A robot hand's wrist yoke has two arms with inner faces 48 mm apart, each with a bore of 46.91 mm, 4.3 mm deep, on a common axis across the hand. The yoke is split between the arms, and its two halves are closed on the part from both ends, along that axis. The part wanted joins the arms rigidly, passes on about 4 N m from the loaded hand, and leaves a clear round room, 40 mm in diameter and 50 mm long, for a pitch drive that is fitted later. A cable saddle with an inside radius of 25.5 mm is to be screwed on it with one M1.6 screw, 14.5 mm from the middle; indoor use, 500 a year.

A tube does all of this: it spans the arms, and its bore is the room for the drive. It is turned from 6061-T6, with one cross hole drilled afterwards.

The body is 51 mm in diameter, to suit the saddle, with a bore of 44 mm right through. The wall of 3.5 mm gives the M1.6 screw its thread. Near each end the body steps down, and its shoulders set the arms 48 mm apart.

Spigots of 47 mm, 4 mm long and 1.5 mm thick, are pressed into the yoke with 0.09 mm of interference. If the yoke didn't yield, the hoop stress would be 70,000 × 0.09 / 47 = 134 MPa and the pressure about 9 MPa. With a friction of 0.15 each end would then hold some 16 N m, well above the 4 N m even if the yoke gives way a good deal. The spigots' ends are bevelled by 0.5 mm to start the press.

The model, in CadQuery:

```python
"""Wrist drum. The housing of the arm's pitch drive, held fast and left empty"""

import cadquery as cq

M16 = 1.6
WINDOW_HALF = 24
DRUM_D = 51
DRUM_WALL = 1.5
DRUM_SPIGOT_D = 47
DRUM_SPIGOT = 4
GUIDE_X = (-19, -10)


def drum_end():
    """(radius, z) from the drum's end over its spigot and shoulder."""
    r, spigot, end = DRUM_D / 2, DRUM_SPIGOT_D / 2, WINDOW_HALF + DRUM_SPIGOT
    return [
        (spigot - 0.5, end),
        (spigot, end - 0.5),
        (spigot, WINDOW_HALF),
        (r - 1.5, WINDOW_HALF),
        (r - 1, WINDOW_HALF - 0.5),
        (r - 1, WINDOW_HALF - 3),
        (r, WINDOW_HALF - 3),
    ]


end = [(DRUM_SPIGOT_D / 2 - DRUM_WALL, WINDOW_HALF + DRUM_SPIGOT), *drum_end()]
part = (
    cq.Workplane("XZ")
    .polyline([*end, *((r, -z) for r, z in reversed(end))])
    .close()
    .revolve(360, (0, 0, 0), (0, 1, 0))
)
guide_hole = cq.Workplane("XZ").center(0, sum(GUIDE_X) / 2).circle(M16 / 2).extrude(-DRUM_D)

result = part.cut(guide_hole)
```
